Each live pole of a 32 A socket needs a female contact that joins the plug's 6 mm pin to a 6 mm² wire, whose crimped end is 3.9 mm across and 12 mm long; a board has 28 of them, so 56,000 are made a year. Heights run from the socket housing's floor, on which the contact stands: toward the plug, its tip sits in a guide of 8.9 mm bore under a shoulder at 41.7 mm, must not start above 41.5 mm so that the earth contact meets first, and the pin of a plug pushed home reaches down to 5 mm. Behind the floor it passes through a tube of 10.7 mm bore and 29 mm length, with a 5 mm wide slot from the rear end for reaching a clamping screw, and a separate spring band 5 mm wide will press the contact onto the pin near its tip.

This is a long round part with bores at both ends, so it is turned from free-cutting brass C360 and nickel plated against corrosion.

A 12 mm collar, 2 mm thick, stands on the floor. The tip ends at 41.5 mm, 0.2 mm under the guide's shoulder, so the contact is trapped without a fixing of its own.

The pin's bore is reamed to 6 mm and 37.5 mm deep, 1 mm more than the pin needs. Two crossed slits, 0.8 mm wide and 24 mm long, divide the 8.5 mm shank into four fingers that can close on the pin. A shallow groove, 5.3 mm wide and 4 mm from the tip, keeps the spring band in place. At the groove about 21 mm² of brass remains: 32 A / 21 mm² = 1.5 A/mm².

The rear end is 10.5 mm thick and 27 mm long. Its 4.5 mm bore takes the wire's end over its full 12 mm, and one M4 screw, 6 mm from the end, clamps it through the tube's slot.

CAD program (FreeCAD, mm):

```python
"""Live sleeve 32A."""

import FreeCAD as App
import Part
from FreeCAD import Vector

FLANGE_T = 5
COLLAR_T, CONTACT_CHAMFER, SLEEVE_WALL, SLIT_W, SLIT_PINS = 2, 0.5, 1.25, 0.8, 4  # slits are four pin diameters long
REAMER_STOCK, REAMER_ROOM, TAP_PAST = 0.2, 1, 1  # drilled holes run on past reamer and tap
LIVE_SUNK = 8.5  # the earth sleeve meets its pin first
BAND_BACK = 4
BAND_GROOVE = (5.3, 0.15)


class Contact:
    """Sizes that go with a rated current."""

    def __init__(self, pin, length, terminal, collar, bore, tail, screw, screws_at):
        self.pin = pin
        self.length = length
        self.terminal = terminal
        self.collar = collar
        self.bore = bore
        self.tail = tail
        self.screw = screw
        self.screws_at = screws_at

    @property
    def bore_l(self):
        return self.screws_at[-1] + self.screw / 2 + 5


A32 = Contact(pin=6, length=45, terminal=10.5, collar=12, bore=4.5, tail=22, screw=4, screws_at=(6,))
PITCH, TAP_DRILL = {3: 0.5, 4: 0.7, 5: 0.8, 6: 1, 8: 1.25}, {4: 3.3, 5: 4.2, 6: 5, 8: 6.8}

X, DOWN = Vector(1, 0, 0), Vector(0, 0, -1)


def sleeve_depth(t):
    """The pin of a plug that is pushed home ends a millimetre short of this."""
    return t.length - LIVE_SUNK + 1


def terminal_holes(t):
    """The conductor's bore and the tapped holes of a contact; z = 0 is its rear end."""
    bore = Part.makeCylinder(t.bore / 2, t.bore_l)
    holes = [Part.makeCone(t.bore / 2 + CONTACT_CHAMFER, t.bore / 2, CONTACT_CHAMFER)]
    for d, past in ((t.screw, TAP_PAST), (TAP_DRILL[t.screw], TAP_PAST + 1.5 * PITCH[t.screw])):
        for z in t.screws_at:
            holes.append(Part.makeCylinder(d / 2, t.terminal, Vector(-past, 0, z), X))
    return bore.multiFuse(holes)


def contact_blank(t, floor, d, tip):
    """Terminal, collar and shank of a contact that stands on the floor and ends at tip; z = 0 is its rear end."""
    seat, r = t.tail + floor, t.terminal / 2
    points = [(0, 0), (r - CONTACT_CHAMFER, 0), (r, CONTACT_CHAMFER), (r, seat), (t.collar / 2, seat),
              (t.collar / 2, seat + COLLAR_T), (d / 2, seat + COLLAR_T), (d / 2, t.tail + tip), (0, t.tail + tip)]
    outline = Part.makePolygon([Vector(x, 0, z) for x, z in points + points[:1]])
    blank = Part.Face(outline).revolve(Vector(0, 0, 0), Vector(0, 0, 1), 360)
    return blank.cut(terminal_holes(t))


def band_seat(pin):
    """Radius of the groove in which a sleeve's spring lies."""
    return pin / 2 + SLEEVE_WALL - BAND_GROOVE[1]


def washer(bore, outside, thick):
    return Part.makeCylinder(outside / 2, thick).cut(Part.makeCylinder(bore / 2, thick))


t = A32
pin = t.pin
mouth = 55
tip = mouth - LIVE_SUNK
top, deep = t.tail + tip, sleeve_depth(t)

part = contact_blank(t, FLANGE_T, pin + 2 * SLEEVE_WALL, tip)

groove = washer(2 * band_seat(pin), t.collar, BAND_GROOVE[0])
groove.translate(Vector(0, 0, top - BAND_BACK - BAND_GROOVE[0]))
part = part.cut(groove)

mouth_centre = Vector(0, 0, top)
reamed = Part.makeCylinder(pin / 2, deep, mouth_centre, DOWN)
drilled = Part.makeCylinder((pin - REAMER_STOCK) / 2, deep + REAMER_ROOM, mouth_centre, DOWN)
countersink = Part.makeCone(pin / 2 + CONTACT_CHAMFER, pin / 2, CONTACT_CHAMFER, mouth_centre, DOWN)
part = part.cut(reamed.multiFuse([drilled, countersink]))

slit_l = SLIT_PINS * t.pin
slit = Part.makeBox(SLIT_W, t.collar, slit_l, Vector(-SLIT_W / 2, -t.collar / 2, top - slit_l))
cross_slit = Part.makeBox(t.collar, SLIT_W, slit_l, Vector(-t.collar / 2, -SLIT_W / 2, top - slit_l))
part = part.cut(slit.fuse(cross_slit))

result = part.removeSplitter()
Part.show(result)
```
